Two belt conveyors stand in our packing cell on four legs each, and one leg should suit both. Its top meets the underside of a conveyor's side tube, which is 30 mm wide. Its foot goes into an upright socket fixed to the cell's frame.

From the socket's floor, the side tube's underside is 258 mm up at the middle setting, and fitters need at least 10 mm of adjustment each way. The socket is 100 mm high and 32 x 62 mm inside, the short side across the conveyor. One 62 mm wall has a vertical slot for M6 screws, 64 mm long and centred 52.5 mm up. The conveyor is set in place complete, so only that wall can be reached.

Allow 1.2 kN down on one leg, and a 200 N push across the conveyor at its top. Wet wiping daily; 320 a year.

I use 30 x 60 x 3 mm stainless box tube, sawn to 238 mm. It matches the side tube's width for a flush weld and leaves 2 mm of play in the socket, so a complete conveyor drops in easily.

At the middle setting the foot hangs 20 mm above the socket's floor, which leaves room to go down. Two M6 rivet nuts, 20 and 45 mm from the foot, face the slot. Only a screwdriver's side is needed, and two screws stop the leg from rocking. With the screws 25 mm apart, the slot allows about 16 mm each way.

The load is small for this tube: 1.2 kN on about 490 mm² is 2.4 MPa. The 200 N push bends the 158 mm above the socket across the thin side, with about 6.8 MPa.

The rivet nuts' 9 mm holes are drilled in a jig, so all legs interchange.

The part in FreeCAD (millimetres):

```python
"""Leg, lying along x: its foot is at x = 0, 20 mm above the socket's floor at the middle setting, and its -y side faces the slot."""

import FreeCAD as App
import Part
from FreeCAD import Vector

Y = Vector(0, 1, 0)
RIVET_NUT = {4: 6, 5: 7, 6: 9}  # holes of the rivet nuts that thin walls take
EDGE_BREAK = 0.3  # on both sides of the cut edges that a hand meets

LEG_TUBE = (30, 60, 3, 4)  # w, h, wall, r
LEG_L = 238
LEG_SCREWS = (20, 45)


def holes(body, mouths, way, d, depth):
    """Round holes that start at the mouths and go along way."""
    return body.cut([Part.makeCylinder(d / 2, depth, mouth, way) for mouth in mouths])


def rounded_bar(w, h, r, length):
    """Solid bar along x, its long edges rounded."""
    bar = Part.makeBox(length, w, h, Vector(0, -w / 2, -h / 2))
    return bar.makeFillet(r, [e for e in bar.Edges if e.BoundBox.XLength > length / 2])


def tube(section, length, edge=EDGE_BREAK):
    """Box tube along x, its ends deburred inside and out."""
    w, h, wall, r = section
    bar = rounded_bar(w, h, r, length).cut(
        rounded_bar(w - 2 * wall, h - 2 * wall, r - wall, length)
    )
    if edge:
        bar = bar.makeChamfer(edge, [e for e in bar.Edges if e.BoundBox.XLength < length / 2])
    return bar


w, h, wall, r = LEG_TUBE
leg = tube(LEG_TUBE, LEG_L)
leg = holes(leg, [Vector(x, -w / 2, 0) for x in LEG_SCREWS], Y, RIVET_NUT[6], wall)

result = leg
Part.show(result)
```
